In a robot joint, a motor drives the reducer's input shaft through a sliding acetal disc. This piece links disc and shaft. Distances run from the shaft's end face toward the motor.

- Shaft: 14 mm across; slot 6 wide and 4 deep right across its end, with a central M3 thread in the slot's floor.
- Disc: 25 mm across, 9 mm bore, starting at 0.1; its slot is 6 wide and 4.5 deep.
- Motor shaft: 8 mm across, ends at 5.2 inside the disc's bore.
- A brake with a 23 mm bore starts 0.8 behind the end face. Its hub, bored 14, slides over the shaft first, so this piece is fitted afterwards from the motor's side.
- Torque 1.2 N m, reversing. Lost motion under one minute of arc behind a 100:1 reducer.
- The disc must slide freely and go on blind.
- 200 a year.

Reversing torque on a soft disc calls for a long, close-fitting key. I make it 24.5 mm wide, nearly the disc's full width. The 1.2 N m then presses with 71 N on each side at a mean radius of 8.4 mm, or about 2 MPa on the acetal.

It is milled from C45 and ground on both flanks to 5.93 mm. The 0.07 mm of play gives 0.07 / 12.25 rad in the disc and at most 0.07 / 6.3 rad in the shaft's slot, whose walls end 6.3 mm from the middle of the round shaft: together 58 minutes of arc here, and 0.6 behind the reducer.

A stem 14 mm wide and 4 mm high fills the shaft's slot and takes the torque; one M3 screw only holds it in. Thread-locking compound keeps that screw from working loose as the torque reverses. The screw's head sits in a notch 9 mm wide and 3.2 mm deep, clear of the motor shaft. Inner corners have 1.6 mm radii for the cutter. Chamfers of 0.3 mm at the disc's end and 0.5 mm at the stem guide both fits. Blackening adds almost no thickness.

The part in CadQuery (millimetres):

```python
"""Coupling tongue. As wide as the coupling's disc, which so bears 3.6 N m against a peak of 1.2. It is screwed into the shaft's slot once the brake is on.
Its flanks are ground; their play in the disc is 0.2 minutes of arc at the joint.
Here z runs from the motor's face toward the shaft, whose end face is at z = 26.2"""

import cadquery as cq

LEAD = 0.5  # lead-in chamfers
CLEAR = {2: 2.4, 2.5: 2.9, 3: 3.4, 4: 4.5, 5: 5.5, 6: 6.6, 8: 9}  # clearance holes
OLDHAM = dict(d=25, hub=(4, 14), disc=12, tongue=6, deep=4.5, play=0.1)  # from the motor's face
TONGUE = dict(stem=4, notch=(9, 3.2), corner=1.6, lead=0.3, play=0.07)
SHAFT_D = 14

TONGUE_ROOT = OLDHAM["hub"][1] + OLDHAM["disc"] + 2 * OLDHAM["play"]
TONGUE_SEAT = TONGUE_ROOT - OLDHAM["deep"] + TONGUE["notch"][1]  # where its screw bears

r, stem, tip = (OLDHAM["d"] - 0.5) / 2, SHAFT_D / 2, TONGUE_ROOT - OLDHAM["deep"]
wide = TONGUE["notch"][0]
right = [
    (wide / 2, TONGUE_SEAT),
    (wide / 2, tip),
    (r, tip),
    (r, TONGUE_ROOT),
    (stem, TONGUE_ROOT),
    (stem, TONGUE_ROOT + TONGUE["stem"]),
]

tongue = (
    cq.Workplane("XZ")
    .polyline(right + [(-x, z) for x, z in reversed(right)])
    .close()
    .extrude((OLDHAM["tongue"] - TONGUE["play"]) / 2, both=True)
)

# inner corners of the notch and of the stem
tongue = tongue.edges(
    cq.selectors.BoxSelector(
        (-stem - 1, -1, TONGUE_SEAT - 0.5), (stem + 1, 1, TONGUE_ROOT + 0.5)
    )
).fillet(TONGUE["corner"])

tongue = tongue.faces("<Z").edges("|X").chamfer(TONGUE["lead"])
tongue = tongue.faces(">Z").edges("|X").chamfer(LEAD)
tongue = tongue.faces(">Z").workplane(origin=(0, 0, 0)).hole(CLEAR[3])

result = tongue
```
